Design the upright shaft that carries hand steering from a T-handle down to the rear wheels of a walk-behind trolley. Take the shoulder it stands on as zero height. A spigot 16.8 mm in diameter and 45 mm long rises from that shoulder, crossed at 22 mm by an 8 mm spring pin that runs fore and aft with the wheels straight. A plain bearing, bored to suit the shaft, steadies it between 914 and 941 mm. The 12 mm handle bar crosses it at 1,001 mm, square to the pin. A push-in plug with ribs 5 mm deep closes its top. Two hands give about 20 N m. It stands in the rain, and 100 are needed a year.

Only a modest torque has to travel a metre, so a tube does the job at low weight. I choose 22 x 2.5 mm in S235. Its 17 mm bore slips over the spigot with 0.2 mm of play, so the inside needs no machining.

Twisted by 20 N m, its section of about 1,340 mm3 sees 15 MPa away from the cross holes. The spring pin carries about 1 kN at each wall.

The tube is sawn to 1,013 mm, which leaves 12 mm above the handle bar's axis, enough to weld right round the bar, and leaves 6 mm over the bar for the ribs of the plug that keeps the rain out. The bar passes through a 12.1 mm cross hole, so the weld only has to keep it in place. The lower hole is reamed to 8 mm so that the spring pin grips without slack in the steering. Tube and handle are powder-coated together, with the lowest 45 mm of the bore and the spring pin's hole plugged: 0.06 to 0.1 mm of powder on the bore's wall would take up most or all of the play on the spigot.

The part in OpenSCAD (millimetres):

```openscad
// Steering column.

$fn = 96;
eps = 0.1;

STEER_BEARING = [30, 55, 17];
STEER_THREAD = [25, 16];
HEAD_TUBE = [68, 49, 113];
HEAD_TUBE_Z = 144;
STEER_SEAT = 14;
STEER_NUT_Z = HEAD_TUBE_Z + HEAD_TUBE[2] - STEER_SEAT + STEER_BEARING[2];
JOURNAL_TOP = STEER_NUT_Z - 1;
COLUMN = [22, 2.5];  // diameter, wall
COLUMN_Z = JOURNAL_TOP + STEER_THREAD[1];
HANDLE_Z = 1276;
HANDLE = [12, 140];
STEER_DOWEL = [8, 70];
STEER_DOWEL_Z = COLUMN_Z + 22;
COLUMN_LENGTH = HANDLE_Z + 12 - COLUMN_Z;

module pipe(d, wall, length) {
    difference() {
        cylinder(d = d, h = length);
        translate([0, 0, -eps])
            cylinder(d = d - 2 * wall, h = length + 2 * eps);
    }
}

// A hole across the whole column, along z until it is turned.
module cross_hole(d) {
    cylinder(d = d, h = COLUMN[0] + 2 * eps, center = true);
}

difference() {
    pipe(COLUMN[0], COLUMN[1], COLUMN_LENGTH);

    // reamed for the dowel
    translate([0, 0, STEER_DOWEL_Z - COLUMN_Z])
        rotate([0, 90, 0])
            cross_hole(STEER_DOWEL[0]);

    // drilled for the handle
    translate([0, 0, HANDLE_Z - COLUMN_Z])
        rotate([90, 0, 0])
            cross_hole(HANDLE[0] + 0.1);
}
```
